On the right side of a robot's forearm, a belt runs from a motor to the wrist. It needs a cover.

Positions are (across, back from the wrist axis); heights count from the rim.
- The rim is 212 mm long and up to 86 mm wide, with a 30.5 mm radius round the wrist axis.
- M3 threads: (0, −26.5), (±26.5, 14), (±38, 77) and (0, 178).
- The motor's shaft, at (15, 140), stands 10 mm high. The wrist pulley, at (0, 0), stands 2 mm high.
- An air-port block begins 35 mm to the minus side, from 151 mm back.
- The rim lies 43 mm from the forearm's roll axis. Nothing may pass 65 mm from that axis, since the forearm folds against the arm.
- 1,200 a year; indoors, beside moving tools.

The motor's shaft stands 10 mm high but the wrist pulley only 2, so the cover has two levels. Over the motor it rises 13.5 mm; with a 2 mm wall that clears the shaft by 1.5. Over the wrist it is 5 mm high and clears the pulley by 1, which keeps the wrist end slim. A rounded step joins the levels.

The 65 mm limit shapes the high part. Its walls lean in to a top 62 mm wide: the corner there is √(31² + 56.5²) = 64.4 mm from the roll axis, before rounding. On the minus side, the outline draws in at the elbow end to pass the port block.

Such a form is cheap only from a mould, and 1,200 a year pay for one. PC-ABS V0 stands up to knocks. Six notches, open to the edge, hold the screws on 2.4 mm seats, spread along the long rim so that it cannot gape.

CAD program (build123d, mm):

```python
"""Forearm right cover. The origin is on the forearm's roll axis: x runs across, and z toward the wrist, whose axis is at z = 250.
The rim lies at y = 43, and the cover rises toward +y. It is built as the left cover, on -y, and then mirrored."""

import math
from typing import NamedTuple
from build123d import *

FOREARM = 250
CENTRE = (0, 0)
J5_AT = (0, FOREARM)
DRAFT = 1
LEAD_IN = 0.5
DOWEL_GRIP = 0.02
BEARING_GRIP = 0.01
WARM_GRIP = 0.025  # interference of bearings over 50 mm; this cover has none
PITCH = {2.5: 0.45, 3: 0.5, 4: 0.7, 5: 0.8, 6: 1, 8: 1.25}
TAP_DRILL = {2.5: 2.05, 3: 2.5, 4: 3.3, 5: 4.2, 6: 5, 8: 6.8}
CLEAR = {2.5: 2.9, 3: 3.4, 4: 4.5, 5: 5.5, 6: 6.6}
CUT, KEEP = Mode.SUBTRACT, Mode.INTERSECT


def point(side, level, a, b):
    """The point at that level along the side's axis; a and b are the other two coordinates, in order."""
    return Vector(*{"X": (level, a, b), "Y": (a, level, b), "Z": (a, b, level)}[side[-1]])


def sign(side):
    return -1 if side[0] == "-" else 1


def normal(side):
    return point(side, sign(side), 0, 0)


def polar(radius, angle, at=CENTRE):
    return at[0] + radius * math.cos(math.radians(angle)), at[1] + radius * math.sin(math.radians(angle))


def frame(side, level, at=CENTRE, turn=0.0):
    """A place on that side, with z out of the face and x turned by so many degrees."""
    return Plane(point(side, level, *at), point(side, 0, *polar(1, turn)), normal(side)).location


def lobes(*circles):
    """An outline that runs anticlockwise round circles (a, b, radius); a negative radius is a hollow."""
    return lambda inset=0.0: [(a, b, r - inset) for a, b, r in circles]


def corners(*points):
    """An outline through anticlockwise corners (a, b, fillet radius)."""
    def circles(inset=0.0):
        out = []
        for k, (a, b, r) in enumerate(points):
            here = Vector(a, b)
            come, go = (here - Vector(*points[k - 1][:2])).normalized(), (Vector(*points[(k + 1) % len(points)][:2]) - here).normalized()
            inward = Vector(-come.Y - go.Y, come.X + go.X) / (1 + come.dot(go))
            radius = r and (max(r - inset, 0.8) if come.cross(go).Z > 0 else -max(r + inset, 0.8))
            centre = here + inward * (inset + radius)
            out.append((centre.X, centre.Y, radius))
        return out
    return circles


def oblong(a0, a1, b0, b1, r=0.0):
    return corners((a0, b0, r), (a1, b0, r), (a1, b1, r), (a0, b1, r))


def slot(start, end, r):
    return lobes((*start, r), (*end, r))


def arcs(circles):
    """Start, middle and end of the arc that the outline takes on each circle."""
    ways = [math.degrees(math.atan2(q[1] - p[1], q[0] - p[0]) - math.acos((p[2] - q[2]) / math.dist(p[:2], q[:2]))) for p, q in zip(circles, circles[1:] + circles[:1])]
    out = []
    for k, (a, b, r) in enumerate(circles):
        sweep = (ways[k] - ways[k - 1]) % 360 - (360 if r < 0 else 0)
        out.append([polar(r, ways[k - 1] + share * sweep, (a, b)) for share in (0, 0.5, 1)])
    return out


def sketch(side, level, outline, inset=0.0):
    bends = [[point(side, level, *spot) for spot in arc] for arc in arcs(outline(inset))]
    lines = []
    for (start, middle, end), following in zip(bends, bends[1:] + bends[:1]):
        if (end - start).length > 1e-6:
            lines.append(Edge.make_three_point_arc(start, middle, end))
        lines.append(Edge.make_line(end, following[0]))
    return Face(Wire(lines))


def prism(side, outline, start, end, inset=0.0, mode=Mode.ADD):
    return extrude(sketch(side, start, outline, inset), abs(end - start), dir=point(side, end - start, 0, 0).normalized(), mode=mode)


def taper(length, angle=DRAFT):
    return abs(length) * math.tan(math.radians(angle))


def drafted(side, outline, root, tip, inset=0.0, angle=DRAFT, mode=Mode.ADD):
    """The outline is true at the tip and grows toward the root."""
    return loft([sketch(side, root, outline, inset - taper(tip - root, angle)), sketch(side, tip, outline, inset)], ruled=True, mode=mode)


def chamfered(profile):
    """(radius, z) points of a turned profile whose corners are (diameter, z) or (diameter, z, chamfer)."""
    spots, out = [Vector(d / 2, z) for d, z, *_ in profile], []
    for k, corner in enumerate(profile):
        near = (spots[k - 1], spots[(k + 1) % len(spots)])
        out += [spots[k] + (other - spots[k]).normalized() * corner[2] for other in near] if corner[2:] else [spots[k]]
    return [(spot.X, spot.Y) for spot in out]


def half_section(profile):
    return Face(Wire.make_polygon([(r, 0, z) for r, z in chamfered(profile)]))


class Holes(NamedTuple):
    """Like holes that open on one face. kind: drill, countersink, tap, ream, seat (a bored fit with a lead-in) or recess (milled)."""
    side: str
    level: float
    spots: list
    d: float
    depth: float
    kind: str = "drill"
    through: bool = False
    sink: tuple = ()  # counterbore: diameter, depth
    on: Location = Location()  # a slanted face
    tight: bool = False  # a dowel or bearing is pressed in

    def places(self, above=0.0):
        return [self.on * frame(self.side, self.level + sign(self.side) * above, spot) for spot in self.spots]

    @property
    def size(self):
        return self.d - self.tight * (DOWEL_GRIP if self.kind == "ream" else WARM_GRIP if self.d > 50 else BEARING_GRIP)

    @property
    def drill_d(self):
        return {"tap": TAP_DRILL.get(self.d), "ream": self.d - 0.2}.get(self.kind, self.d)

    @property
    def drill_depth(self):
        return self.depth + (0 if self.through else {"tap": 2 * PITCH.get(self.d, 0), "ream": 0.8}.get(self.kind, 0))

    def profile(self):
        mouth = [(self.size, 0)]
        if self.sink:
            mouth = [(self.sink[0], 0), (self.sink[0], -self.sink[1]), (self.size, -self.sink[1])]
        elif self.kind == "seat":
            mouth = [(self.size + 2 * LEAD_IN, 0), (self.size, -LEAD_IN)]
        elif self.kind == "countersink":
            mouth = [(2 * self.d, 0), (self.d, -self.d / 2)]
        run_out = [(self.drill_d, -self.depth), (self.drill_d, -self.drill_depth)] if self.drill_depth > self.depth else []
        return [(0, 0), *mouth, (self.size, -self.depth), *run_out, (0, -self.drill_depth)]

    def threads(self):
        return [thread(False, self.d, PITCH[self.d], a.position, b.position) for a, b in zip(self.places(), self.places(-self.depth))]


def thread(male, d, pitch, start, end):
    return {"male": male, "d": d, "pitch": pitch, "from": list(start), "to": list(end)}


def passing(holes, thickness):
    """The holes of the piece, so thick, that these threads or dowels hold."""
    plain = {"d": CLEAR[holes.d], "kind": "drill"} if holes.kind == "tap" else {"tight": False}
    return holes._replace(level=holes.level + sign(holes.side) * thickness, depth=thickness, through=True, **plain)


def drill(*groups):
    for holes in groups:
        cutter = Solid.revolve(half_section(holes.profile()), 360, Axis.Z)
        add([place * cutter for place in holes.places()], mode=CUT)


SEAM = 82


def rim_screws(side, screws, size=4, seam=SEAM):
    return Holes(side, sign(side) * seam, [screw[:2] for screw in screws], size, 2 * size + 0.8, "tap")


def tab(screw, radius):
    """A screw's boss or notch, which runs out to the rim."""
    return slot(screw[:2], polar(16, screw[2], screw[:2]), radius)


FORE_ROOT = 68
FORE_SEAM = 43
FORE_SIDE = lobes((37, FORE_ROOT + 6, 6), (28, 168, 15), (180.5, 232, -150), (*J5_AT, 30.5), (-180.5, 232, -150), (-28, 168, 15), (-23, 141, 20), (-74, 102, -40), (-29, FORE_ROOT + 5, 5))
FORE_SCREWS = [(0, FOREARM + 26.5, 90), (26.5, 236, 0), (-26.5, 236, 180), (38, 173, 10), (-38, 173, 170), (0, FORE_ROOT + 4, 270)]


class Cover(NamedTuple):
    """A shell that stands on a link's face. form(wall) is its outside, or with a wall its inside."""
    side: str
    seam: float
    form: object
    wall: float
    screws: list
    size: float
    seat: float  # thickness under a screw's head
    holes: tuple = ()
    root: float = 0  # fillet round the screws' bosses

    @property
    def threads(self):
        return rim_screws(self.side, self.screws, self.size, self.seam)

    def solid(self, wall=0.0):
        way, notch = sign(self.side), 1.25 * self.size
        with BuildPart() as notches:
            for screw in self.screws:
                drafted(self.side, tab(screw, notch + 0.8 * wall), way * (self.seam + 40), way * (self.seam + (0 if wall else self.seat)), angle=2)
        with BuildPart() as shape:
            add(self.form(wall))
            add(notches.part, mode=CUT)
            if wall and self.root:
                fillet([edge for edge in shape.edges(Select.NEW) if edge.center().dot(normal(self.side)) > self.seam + 0.1], self.root)
        return shape.part


def forearm_cover_form(wall):
    foot = corners((-32.5, 69.5, 4), (41.5, 69.5, 5), (41.5, 171, 4), (37, 181, 4), (-37, 181, 4), (-41.5, 171, 4), (-41.5, 140, 8), (-32.5, 105, 8))
    top = corners((-28, 70.5, 4), (31, 70.5, 5), (31, 161, 4), (28, 166, 4), (-28, 166, 4), (-31, 161, 4), (-31, 140, 8), (-28, 105, 8))
    face, step = wall - FORE_SEAM - 5, 181 - wall
    blend = corners((face + 0.1, step + 9, 0), (face, step, 24), (face - 4.3, step - 8, 0), (face + 1, step - 8, 0), (face + 1, step + 9, 0))
    with BuildPart() as hollow:  # the step runs out into the low wrist end
        prism("X", blend, -40, 40)
        drafted("Y", oblong(-31, 31, 160, 200), face + 1, face - 5, wall, 35, KEEP)
    with BuildPart() as form:
        drafted("Y", FORE_SIDE, -FORE_SEAM, -FORE_SEAM - 5 + wall, 0.1 + wall)
        loft([sketch("Y", -FORE_SEAM - 5 + wall, foot, wall), sketch("Y", -FORE_SEAM - 13.5 + wall, top, 0.7 * wall)], ruled=True)
        fillet(form.faces().sort_by(Axis.Y)[0].edges(), 3 - wall)
        add(hollow.part)
    return form.part


FOREARM_COVER = Cover("-Y", FORE_SEAM, forearm_cover_form, 2, FORE_SCREWS, 3, 2.4)


def moulded(spec):
    with BuildPart() as cover:
        add(spec.solid())
        add(spec.solid(spec.wall), mode=CUT)
        drill(passing(spec.threads, spec.seat), *spec.holes)
    return cover.part


def make_forearm_left_cover():
    return moulded(FOREARM_COVER)


piece = make_forearm_left_cover()

with BuildPart() as twin:
    mirror(piece, Plane.XZ)

result = twin.part
```
